- Floor nozzle towed behind a duct robot. It takes swept dust to a vacuum hose and must pass 15 mm lips both ways.
- Datum: x forward, y from the middle, z from the floor.
- Hinge: 8 mm journals at x -89, z 43.5, free between y 78 and 88 each side. Swing: 3 degrees down, where it stops on the hull, to 20 up.
- Keep clear: hull underside z 52, back to x -157; tracks y 95 to 130, back to x -154, down to z 39.
- Hose cuff: 40 bore, needs a stop.
- Wheels: 26 x 8, at x -159, y ±136, z 13, on 4 x 16 pins.
- Rubber skirt: 280 x 20 x 2, lower edge z 2.
- Removable 2 mm sole, 92 wide, sloping up backward at 25 degrees from x -158, z 2; M3 screws 26 and 53 up the slope, y ±40.5.
- 150 a year.

At 150 a year a hollow body with arms, air duct and hose stub is printed in one piece. PETG takes knocks better than a brittle plastic. It is printed upright, so the layers run along the arms and towing doesn't pull them apart. Supports come out through the mouth, the open box and the stub.

The mouth is 252 wide and 15 deep, and most walls are 3 thick. The air runs along the bar into a box 86 wide inside, then through a 35 bore. The stub is 40 outside, and the cuff stops on a collar of 48.

The bar's top dips to z 29 under the tracks, which leaves room to rise. The skirt is glued 7 deep in a groove and hangs 13 free, with space to fold both ways. The rigid front wall therefore ends 15 above the floor. The 4.5 wide end walls beside the skirt reach down to z 11, so going forward a 15 lip would meet square corners over 4 mm and could catch. Their lower front corners are therefore bevelled 5 x 5, so that they start at z 16 and ride up. Behind the mouth the underside follows the sole's slope, so backing onto a lip lifts the nozzle. Toes on the arms meet the hull and stop the fall.

CAD program (build123d, mm):

```python
"""Suction nozzle. With its width along x, as it lies on the printer's bed."""

import math
from build123d import *

SIDES = (-1, 1)
HULL_SIDE = 90  # inner face of a side wall
FLOOR_Z = 52
NOZZLE_FRONT, NOZZLE_BACK, NOZZLE_SIDE, NOZZLE_TOP, NOZZLE_LOW, SKIRT_Z, NOZZLE_WALL, NOZZLE_R = -134, -176, 145, 35, 11, 2, 3, 4
MOUTH_BACK = -155
MOUTH_SIDE = 126
END_BEVEL = 5  # the end walls beside the skirt reach lower than a 15 lip, and ride up it on this
SKIRT_T, SKIRT_FREE, SKIRT_HELD, SKIRT_JAW, SKIRT_SIDE, SKIRT_ROOM = 2, 13, 7, 2, 140, 8  # it stands in a groove, and folds both ways over screw tips to 10 high
SKIRT_X, JAW_X, JAW_Z = NOZZLE_FRONT - SKIRT_JAW - SKIRT_T, NOZZLE_FRONT - 2 * SKIRT_JAW - SKIRT_T, SKIRT_Z + SKIRT_FREE
VALLEY_SIDE, VALLEY_X, VALLEY_Z, BROW_Z = 136.5, (-165, -159, -145), 29, 25  # room for the hull's tail and the pulleys when it rises
BOX_BACK, BOX_BROW, BOX_SIDE, BOX_TOP = -213, -178, 46, 75
STUB_D, STUB_BORE, STUB_END, STUB_Z = 40, 35, -255, 49  # takes a 40 mm vacuum hose cuff
STUB_COLLAR_D, STUB_COLLAR_L, STUB_COLLAR_R = 48, 18, 2  # the cuff stops on it
HEEL_X, RAMP_ANGLE = -158, 25  # behind the mouth its underside rises, to back over steps
RAMP_L = (HEEL_X - BOX_BACK) / math.cos(math.radians(RAMP_ANGLE))
SOLE_SCREWS = [(-s, y) for s in (26, 53) for y in (-40.5, 40.5)]
LEDGE_FROM, LEDGE_W, LEDGE_H = 21, 10, 11
NUT_INSERT_D = 4
NUT_INSERT_L = 6
HINGE, HINGE_R, HINGE_W, HINGE_BORE, HINGE_JOURNAL_L, HINGE_COLLAR_T = (-89, 43.5), 7.5, 9.4, 8.15, 10, 2
HINGE_Y = HULL_SIDE - HINGE_COLLAR_T
HINGE_PLAY = (HINGE_JOURNAL_L - HINGE_W) / 2
NOZZLE_DROP = 3
TOE_L = 17.5
TOE_R = 4
CASTOR_X = -159
CASTOR_Y = 136
CASTOR_D = 26
CASTOR_W = 8
CASTOR_PIN_L = 16
CASTOR_SEAT = 4.1
CASTOR_Z, CASTOR_BOSS_D = CASTOR_D / 2, 10
UP = (Align.CENTER, Align.CENTER, Align.MIN)


def polar(radius, angle):
    return radius * math.cos(math.radians(angle)), radius * math.sin(math.radians(angle))


def turned(*outline):
    """The half section of a round piece, from (radius, z) corners."""
    with BuildSketch(Plane.XZ) as section:
        with BuildLine():
            Polyline(*outline, close=True)
        make_face()
    return section.sketch


def blind_hole(d, depth):
    """The room that a 118 degree drill leaves below z = 0."""
    with BuildPart() as room:
        revolve(turned((0, 0), (d / 2, 0), (d / 2, -depth), (0, -depth - 0.3 * d)), Axis.Z)
    return room.part


def tangent(point, centre, radius, hand):
    """Where a line from a point touches a circle, which it passes on its left (hand 1) or its right (hand -1)."""
    dx, dy = point[0] - centre[0], point[1] - centre[1]
    x, y = polar(radius, math.degrees(math.atan2(dy, dx) + hand * math.acos(radius / math.hypot(dx, dy))))
    return centre[0] + x, centre[1] + y


NOZZLE, RAMP = Rot(0, 0, 90), Pos(HEEL_X, 0, SKIRT_Z) * Rot(0, RAMP_ANGLE, 0)


def nozzle_arm():
    """A trailing arm, whose lower edge lifts the nozzle onto a step, and whose toe stops its fall."""
    root, brow = (NOZZLE_FRONT, JAW_Z), (VALLEY_X[2], VALLEY_Z)
    toe_angle = math.degrees(math.asin((FLOOR_Z - TOE_R - HINGE[1]) / TOE_L)) - NOZZLE_DROP
    with BuildSketch() as arm:
        Polygon(root, tangent(root, HINGE, HINGE_R, 1), HINGE, tangent(brow, HINGE, HINGE_R, -1), brow, (NOZZLE_FRONT, BROW_Z), align=None)
        with Locations(Location(HINGE, toe_angle)):
            Circle(HINGE_R)
            with Locations((TOE_L / 2, 0)):
                SlotCenterToCenter(TOE_L, 2 * TOE_R)
            Circle(HINGE_BORE / 2, mode=Mode.SUBTRACT)
    return arm.sketch


def nozzle_shell():
    wall, deep, middle = NOZZLE_WALL, NOZZLE_FRONT - NOZZLE_BACK, (NOZZLE_FRONT + NOZZLE_BACK) / 2
    ridge, dip, brow = VALLEY_X
    floor_z = SKIRT_Z + wall + (HEEL_X - NOZZLE_BACK - wall) * math.tan(math.radians(RAMP_ANGLE))
    with BuildPart() as nozzle:
        with Locations((middle, 0, NOZZLE_LOW)):
            Box(deep, 2 * NOZZLE_SIDE, NOZZLE_TOP - NOZZLE_LOW, align=UP)
        fillet(nozzle.edges().filter_by(Axis.Z) + nozzle.edges().group_by(Axis.Z)[-1], NOZZLE_R)
        with Locations((middle, 0, SKIRT_Z)):
            Box(deep, 2 * (MOUTH_SIDE + wall), NOZZLE_LOW - SKIRT_Z, align=UP)
        with Locations(Location((CASTOR_X, 0, CASTOR_Z), (90, 0, 0))):
            Cylinder(CASTOR_BOSS_D / 2, 2 * NOZZLE_SIDE)  # bosses for the wheels' pins
        with BuildSketch(Plane.XZ):
            Polygon((ridge, NOZZLE_TOP), (dip, VALLEY_Z), (brow, VALLEY_Z), (NOZZLE_FRONT, BROW_Z), (NOZZLE_FRONT, NOZZLE_TOP), align=None)
        extrude(amount=VALLEY_SIDE, both=True, mode=Mode.SUBTRACT)
        with BuildSketch(Plane.XZ) as box:
            Polygon((BOX_BACK, SKIRT_Z), (ridge, SKIRT_Z), (ridge, NOZZLE_TOP), (BOX_BROW, BOX_TOP), (BOX_BACK, BOX_TOP), align=None)
            fillet(box.vertices().group_by(Axis.Y)[-1], 2)
        extrude(amount=BOX_SIDE, both=True)
        split(bisect_by=Plane(RAMP), keep=Keep.TOP)
        with BuildSketch(Plane.YZ.offset(BOX_BACK)):
            with Locations((0, STUB_Z)):
                Circle(STUB_D / 2)
        extrude(amount=STUB_END - BOX_BACK)
        chamfer(nozzle.faces().sort_by(Axis.X)[0].edges(), 1)
        with BuildSketch(Plane.YZ.offset(BOX_BACK)):
            with Locations((0, STUB_Z)):
                Circle(STUB_COLLAR_D / 2)
            with Locations((0, STUB_Z - STUB_D / 2 - 1)):  # flat underneath, where the sole's ramp begins
                Rectangle(STUB_COLLAR_D, STUB_D, align=(Align.CENTER, Align.MAX), mode=Mode.SUBTRACT)
        extrude(amount=-STUB_COLLAR_L)
        fillet(nozzle.edges().filter_by(GeomType.CIRCLE).filter_by(lambda edge: abs(edge.radius - STUB_COLLAR_D / 2) < 0.01).group_by(Axis.X)[0], STUB_COLLAR_R)
        # the air passes from the floor slot along the bar, and through the box into the hose stub
        with BuildSketch(Plane.XZ):
            Polygon((MOUTH_BACK, 0), (JAW_X, 0), (JAW_X, BROW_Z - wall), (brow, VALLEY_Z - wall), (NOZZLE_BACK + wall, VALLEY_Z - wall),
                    (NOZZLE_BACK + wall, floor_z), (HEEL_X, SKIRT_Z + wall), (MOUTH_BACK, SKIRT_Z + wall), align=None)
        extrude(amount=MOUTH_SIDE, both=True, mode=Mode.SUBTRACT)
        with BuildSketch(Plane.XZ):
            Polygon((BOX_BACK + wall, 0), (ridge - wall, 0), (ridge - wall, NOZZLE_TOP), (BOX_BROW - wall, BOX_TOP - wall), (BOX_BACK + wall, BOX_TOP - wall), align=None)
        extrude(amount=BOX_SIDE - wall, both=True, mode=Mode.SUBTRACT)
        with BuildSketch(Plane.YZ.offset(STUB_END)):
            with Locations((0, STUB_Z)):
                Circle(STUB_BORE / 2)
        extrude(amount=BOX_BACK + wall - STUB_END, mode=Mode.SUBTRACT)
        with BuildSketch(Plane.XZ):  # the skirt's groove, and room for it to fold
            Polygon((JAW_X - SKIRT_ROOM, SKIRT_Z), (NOZZLE_FRONT, SKIRT_Z), (NOZZLE_FRONT, JAW_Z), (JAW_X, JAW_Z), align=None)
            with Locations((SKIRT_X, JAW_Z)):
                Rectangle(SKIRT_T, SKIRT_HELD, align=Align.MIN)
        extrude(amount=SKIRT_SIDE + 0.5, both=True, mode=Mode.SUBTRACT)
        for side in SIDES:
            with BuildSketch(Plane.XZ.offset(side * (NOZZLE_SIDE + 1))):  # the end wall's bevel, outside the skirt's groove
                Polygon((NOZZLE_FRONT - END_BEVEL - 1, NOZZLE_LOW - 1), (NOZZLE_FRONT + 1, NOZZLE_LOW - 1), (NOZZLE_FRONT + 1, NOZZLE_LOW + END_BEVEL + 1), align=None)
            extrude(amount=-side * (NOZZLE_SIDE + 1 - SKIRT_SIDE - 0.5), mode=Mode.SUBTRACT)
            with BuildSketch(Plane.XZ.offset(side * BOX_SIDE)):  # ledges for the sole's inserts
                foot, top, end = [(RAMP * Pos(-s, 0, h)).position for s, h in ((LEDGE_FROM, 0), (LEDGE_FROM, LEDGE_H), (RAMP_L, 0))]
                Polygon((foot.X, foot.Z), (top.X, top.Z), (BOX_BACK, end.Z + LEDGE_H), (BOX_BACK, end.Z), align=None)
            extrude(amount=-side * LEDGE_W)
        with Locations([RAMP * Location((x, y, 0), (180, 0, 0)) for x, y in SOLE_SCREWS]):
            add(blind_hole(NUT_INSERT_D, NUT_INSERT_L + 2), mode=Mode.SUBTRACT)
        for side in SIDES:
            with BuildSketch(Plane.XZ.offset(side * (HINGE_Y - HINGE_PLAY))):
                add(nozzle_arm())
            extrude(amount=-side * HINGE_W)
            with BuildSketch(Plane.XZ.offset(side * CASTOR_Y)):
                with Locations((CASTOR_X, 0)):
                    SlotCenterToCenter(2 * CASTOR_Z, CASTOR_D + 2, rotation=90)
            extrude(amount=(CASTOR_W + 1) / 2, both=True, mode=Mode.SUBTRACT)
            with Locations(Location((CASTOR_X, side * NOZZLE_SIDE, CASTOR_Z), (-90 * side, 0, 0))):
                add(blind_hole(CASTOR_SEAT, CASTOR_PIN_L + 1), mode=Mode.SUBTRACT)
    return nozzle.part


with BuildPart() as nozzle:
    with Locations(NOZZLE.inverse()):
        add(nozzle_shell())

result = nozzle.part
```
